This plate closes the driven end of a scrub roller's deck. It carries the roller's bearing housing and the motor that turns it by a toothed belt.

Origin on the roller's axis, y back, z up; the deck lies against the plate's inner face, which looks toward +x.

- Bearing housing, inside, with 28 mm bearings up to the plate: 24 mm opening on the axis, M3 threads at (0, -18.5) and (±16, 9.25)
- Roller pulley: 44.3 mm across, 3.5 mm off the outer face
- Motor, inside: 52 mm body, 18 mm pilot, four M4 threads on a 36 mm circle; nominal centre 75.3 mm from the axis, leaning 8° forward; belt tension must be adjustable
- Belt guard, outside: M3 screws at (-40.9, 60.9) and (22.5, 69.8)
- Hood and ramp: M4 screws at (-42.5, 49.5), (24.5, 49.5), (49.5, -17), (-45.8, -9.9) and (-49.2, 0)
- Spray pipe, 8 mm, passes at (34, 34)
- Floor 40 mm below the axis
- Peak belt pull 125 N; constantly wet
- 3,000 a year

A flat plate can hold every one of these interfaces, so I laser-cut it from 3 mm stainless 304, which stands the water without a coating. Countersinks and the two M3 threads for the guard are made in a jig.

The motor's pilot and its four screws sit in slots that run along the line between the shafts. They let the motor move 2 mm either way from its nominal centre, which sets the belt without a tensioner. The plate rises to about 102 mm so that it backs the whole motor face at the nominal centre; with the motor moved fully out, 1.7 mm of its rim stands past the edge, well clear of the screws.

The three housing screws lie under the pulley, so they are countersunk flush. The 24 mm opening is smaller than the 28 mm bearings, so the plate also keeps them in the housing. The lower edge stops 25 mm below the axis, 15 mm off the floor.

The part in build123d (millimetres):

```python
"""Drive plate."""

import math
from functools import cache
from build123d import *

UP = (0, 0, 1)
LEFT = (1, 0, 0)
RIGHT = (-1, 0, 0)
BACK = (0, 1, 0)
CUT = Mode.SUBTRACT
CLEAR = {3: 3.4, 4: 4.5, 5: 5.5, 6: 6.6}  # ISO 273 medium clearance holes
SINK = {3: 6.8, 5: 11.3}  # countersinks for ISO 10642 heads
THIN = 2
SHEET = 3
ROLLER_L = 400
HOOD_HALF = ROLLER_L / 2 + 1
HOOD_PORTS = [(-42.5, 49.5), (24.5, 49.5), (49.5, -17)]
SPRAY_AT = (34, 34)
SPRAY_D = 8
PLATE_FOOT = -25
RAMP_R = 42
RAMP_LEAN = 19
RAMP_FOOT = 9
RAMP_PORTS = (5.5, 16)
DECK_FRONT = -55
HOUSING_PCD = 37
LIP_D = 24
BELT_CENTRES = 75.3
BELT_LEAN = 8
MOTOR_PCD = 36
MOTOR_PILOT, BELT_SETTING = 18, 4
GUARD_EARS = [(-32, 66), (32, 66)]


def sin(degrees):
    return math.sin(math.radians(degrees))


def cos(degrees):
    return math.cos(math.radians(degrees))


def tan(degrees):
    return math.tan(math.radians(degrees))


def side(x):
    """Sketch plane with y and z; it extrudes toward +x."""
    return Plane.YZ.offset(x)


def spot(x, y, z, way=UP):
    """A place whose own z points along way."""
    way = Vector(way).normalized()
    guide = Vector(BACK if abs(way.X) > 0.9 else LEFT)
    return Location(Plane((x, y, z), x_dir=guide - way * guide.dot(way), z_dir=way))


def face_of(*corners):
    """A flat face through corners (x, y) or (x, y, radius)."""
    points, ends = [Vector(c[0], c[1]) for c in corners], []
    for k, corner in enumerate(corners):
        here, radius = points[k], corner[2] if len(corner) > 2 else 0
        before, after = (points[k - 1] - here).normalized(), (points[(k + 1) % len(points)] - here).normalized()
        half = before.get_angle(after) / 2
        reach = radius / tan(half)
        ends.append((here + before * reach, radius and here + (before + after).normalized() * (radius / sin(half) - radius), here + after * reach))
    edges = []
    for (start, middle, end), following in zip(ends, ends[1:] + ends[:1]):
        edges += [Edge.make_three_point_arc(start, middle, end)] if (end - start).length > 1e-6 else []
        edges += [Edge.make_line(end, following[0])] if (following[0] - end).length > 1e-6 else []
    face = Face(Wire(edges))
    return face if face.normal_at().Z > 0 else -face


def outline(*corners, mode=Mode.ADD):
    add(face_of(*corners), mode=mode)


def discs(centres, d, mode=Mode.ADD):
    with Locations(*centres):
        Circle(d / 2, mode=mode)


def rod(d, z0, z1, at=(Location(),), mode=Mode.ADD, taper=0):
    """A round from z0 to z1 along the z of each place; it narrows toward z1 by taper."""
    with Locations(*(place * Pos(0, 0, z0) * Rot(0 if z1 > z0 else 180, 0, 0) for place in at)):
        length, align = abs(z1 - z0), (Align.CENTER, Align.CENTER, Align.MIN)
        if taper:
            Cone(d / 2, d / 2 - length * tan(taper), length, align=align, mode=mode)
        else:
            Cylinder(d / 2, length, align=align, mode=mode)


def holes(places, d, depth, start=0):
    """Holes into the work under each screw's place."""
    rod(d, -start, -depth, places, CUT)


PLATE_X = HOOD_HALF + SHEET


def ring_of(count, pitch_d, centre=(0, 0), first=0):
    return [(centre[0] + pitch_d / 2 * cos(first + 360 * k / count), centre[1] + pitch_d / 2 * sin(first + 360 * k / count)) for k in range(count)]


HOUSING_HOLES = [Pos(x, y, SHEET) for x, y in ring_of(3, HOUSING_PCD, first=90)]
ENDS = [spot(-HOOD_HALF, 0, 0, RIGHT), spot(PLATE_X, 0, 0, LEFT)]  # drive end, idler end
BELT_PLANE = spot(-PLATE_X, 0, 0, RIGHT) * Rot(0, 0, 180 - BELT_LEAN)  # its y points to the motor
MOTOR_PLACE = BELT_PLANE * Pos(0, BELT_CENTRES)
MOTOR_HOLES = [Pos(x, y) for x, y in ring_of(4, MOTOR_PCD, first=45)]
GUARD_PLACES = [BELT_PLANE * Pos(x, y, THIN) for x, y in GUARD_EARS]


def on_ramp(run, deep=0):
    """y and z of a point so far up the ramp and so deep behind its face."""
    return -(RAMP_R + deep) * cos(RAMP_LEAN) - run * sin(RAMP_LEAN), run * cos(RAMP_LEAN) - (RAMP_R + deep) * sin(RAMP_LEAN)


RAMP_SCREWS = [on_ramp(run, RAMP_FOOT / 2) for run in RAMP_PORTS]


def hood_holes():
    discs([SPRAY_AT], SPRAY_D + 0.3, CUT)
    discs(HOOD_PORTS + RAMP_SCREWS, CLEAR[4], CUT)


def plate_front():
    """Corners (y, z, radius) of an end plate's front edge, from the hood down to the ramp's foot."""
    return [(-48, 33, 4), (DECK_FRONT, 26, 4), (DECK_FRONT, -8, 10), (-47, PLATE_FOOT, 4)]


def housing_holes(end):
    rod(LIP_D, 0, SHEET, [end], CUT)
    with Locations(*(end * hole for hole in HOUSING_HOLES)):
        CounterSinkHole(CLEAR[3] / 2, SINK[3] / 2, SHEET, 90)


@cache
def make_drive_plate():
    with BuildPart() as part:
        with BuildSketch(side(-HOOD_HALF)):
            outline(*plate_front(), (56, PLATE_FOOT, 3), (56, 57, 8), (34, 60, 8), (17, 104, 22), (-38, 98, 22), (-48, 60, 10))
            hood_holes()
        extrude(amount=-SHEET)
        housing_holes(ENDS[0])
        with BuildSketch(MOTOR_PLACE):  # slots to tension the belt
            SlotCenterToCenter(BELT_SETTING, MOTOR_PILOT + 0.3, rotation=90)
            with Locations(*MOTOR_HOLES):
                SlotCenterToCenter(BELT_SETTING, CLEAR[4], rotation=90)
        extrude(amount=-SHEET, mode=CUT)
        holes(GUARD_PLACES, 3, THIN + SHEET)
    return part.part


result = make_drive_plate()
```
